Two of these carry and drive a 1.1 kg toy, so we need 300,000 a year. Take the wheel's middle plane as z = 0 and its axis as centre, 15 mm above the floor.

On the +z side a gearbox face lies at z = 5.75. From it comes a 2 mm steel shaft, knurled at its end, which stalls at 0.11 N·m. On the -z side the foot offers a plain bearing, a tube with a 5.6 mm bore that starts at z = -1.4. The slot in the sole leaves 4.8 mm to each side of the middle plane.

A soft tyre, 30 mm outside and 25.4 mm in the bore, covers z = -4 to 3. It is pushed on by hand from the -z side and must not creep off.

If a child leans on the toy, one wheel can take 50 N. The shaft alone would bend under that.

Because the shaft can't carry 50 N on its own, the wheel gets a long hub that is held on both sides. The hub is 5.4 mm across in the middle and tapers to 5.2 mm at both ends, so that it leaves the mould; it runs from z = -4 to 5.55. One end stops 0.2 mm short of the gearbox, and the other turns 2.6 mm deep in the foot's tube, where 50 N presses with about 4 MPa. Acetal is a good bearing material there, with a little grease.

The bore is 1.95 mm, pressed on the knurled 2 mm shaft, with lead-ins at both ends.

The rim is 26 mm across, so the 25.4 mm tyre sits stretched by about 2 percent. A flange of 28 mm, 1 mm wide, stops it on the gearbox side, and stays clear of the floor under the 30 mm tyre. The other edge of the rim is bevelled, so that the tyre slips on.

Between hub and rim there is only a disc of 1.6 mm. It keeps the sections thin for quick cooling, and the mould opens along the axis.

The part in build123d (millimetres):

```python
"""Drive wheel."""

from build123d import *

LEAD_IN = 0.3
GRIP_BORE = 1.95
CASE_MIDDLE = 5.75  # from the wheel's middle plane to the gearbox face
RIM_D = 26
WHEEL_WIDTH = 8
WHEEL_HUB_D = 5.4


def turned(profile, axis=Axis.Z):
    """A body of revolution from corners (radius, height) about Z, or (length, radius) about X."""
    return Solid.revolve(Face(Wire.make_polygon([(a, 0, b) if axis == Axis.Z else (a, -b, 0) for a, b in profile])), 360, axis)


def seat(x, y, d, z0, z1):
    """A through hole with a lead-in at both ends."""
    r = d / 2
    return Pos(x, y) * turned([(0, z0), (r + LEAD_IN, z0), (r, z0 + LEAD_IN), (r, z1 - LEAD_IN), (r + LEAD_IN, z1), (0, z1)])


half, rim, hub, root = WHEEL_WIDTH / 2, RIM_D / 2, CASE_MIDDLE - 0.2, WHEEL_HUB_D / 2
with BuildPart() as part:
    add(turned([(0, -half), (root - 0.1, -half), (root, -0.8), (rim - 1.6, -0.8), (rim - 1.5, -half), (rim - 0.5, -half), (rim - 0.07, 0.5 - half), (rim, half - 1), (rim + 1, half - 1), (rim + 1, half),
                (rim - 1.5, half), (rim - 1.6, 0.8), (root, 0.8), (root - 0.1, hub), (0, hub)]))
    add(seat(0, 0, GRIP_BORE, -half, hub), mode=Mode.SUBTRACT)

result = part.part
```
